A thumb knob is wanted for the lock ring that holds a burner cup. Staff push it sideways with one hand while the other takes the cup.

Radii are from the ring's centre, heights from its top face.
- Ring: stainless, 2 mm thick, free for fixing between radius 52 and 64 mm on a pad 8 mm wide.
- Cover: its wall lies between radius 65.3 and 67.4 mm. A slot in it is 3.6 mm high, from 0.3 mm below the ring's top face, and is long enough for a 6 mm wide stem to travel 14 degrees. The slot's ends are the stops.
- The ring is already inside when the knob is fitted, so the knob comes from outside, through the slot.

A spring asks for about 9 N at the thumb; allow 50 N for rough handling. The place is warm, near a fire. Production is 1,500 a year.

The slot decides the shape: a flat stem that passes through it, with a head that stays outside. It is moulded in one piece, in flame-retardant polycarbonate because of the fire.

The stem is 6 mm wide and 3 mm high, and reaches in to radius 52 mm, flat on the ring. The head is 13 mm wide and 6 mm high and stands from 68.2 to 72.4 mm, so it clears the wall by 0.8 mm and gives the thumb a flat flank. It tapers by 2 degrees to each side of its middle, where the mould parts.

Two holes, at 55 and 61.5 mm, keep the stem from turning on the ring. They are 3.1 mm wide for metal sleeves, so the M2 screws tighten on metal and stay tight when the plastic creeps.

The weakest section is at the outer hole. There 50 N on an arm of 8.8 mm makes about 28 MPa, roughly half of the material's yield.

The part in build123d (millimetres):

```python
"""Knob."""

from functools import cache
from build123d import *

HEAD_R = 68
KNOB_SLEEVE = 3
SLEEVE_PLAY = 0.1
KNOB = (13, 6, 6)
STEM = (6, 3)


def outline(*corners, plane=Plane.XY):
    """A polygon. A corner (x, y, c) is chamfered by c, and (x, y, 0, r) is rounded by r."""
    with BuildSketch(plane) as sketch:
        Polygon(*[c[:2] for c in corners], align=None)
        for c in corners:
            if len(c) > 2:
                vertex = sketch.vertices().sort_by_distance((*c[:2], 0))[0]
                fillet(vertex, c[3]) if len(c) > 3 else chamfer(vertex, c[2])
    return sketch.sketch


def section(*corners):
    """Half the section of a round piece, in radius and height."""
    return outline(*corners, plane=Plane.XZ)


def cut(tool, places, at=Location()):
    """Takes the tool away at each (x, y) of the frame `at`."""
    add([at * Pos(*p) * tool for p in places], mode=Mode.SUBTRACT)


@cache
def drilled(d, depth, point=True):
    """A hole down from z = 0."""
    with BuildPart() as tool:
        revolve(section((0, 0), (d / 2, 0), (d / 2, -depth), (0, -depth - 0.3 * d * point)), Axis.Z)
    return tool.part


def through(d, depth):
    return drilled(d, depth, False)


up = lambda z: Pos(0, 0, z)
KNOB_SCREWS, KNOB_ROOT = [(55, 0), (61.5, 0)], 52

(wide, high, proud), inner = KNOB, KNOB_ROOT
with BuildPart() as knob:
    with Locations(((inner + HEAD_R + 2) / 2, 0, STEM[1] / 2)):
        Box(HEAD_R + 2 - inner, *STEM)
    with BuildSketch(Plane.XY.offset(STEM[1] / 2)):
        with Locations((HEAD_R + 0.2 + proud * 0.35, 0)):
            RectangleRounded(proud * 0.7, wide, 1.5)
    extrude(amount=high / 2, both=True, taper=2)
    cut(through(KNOB_SLEEVE + SLEEVE_PLAY, STEM[1]), KNOB_SCREWS, up(STEM[1]))

result = knob.part
```
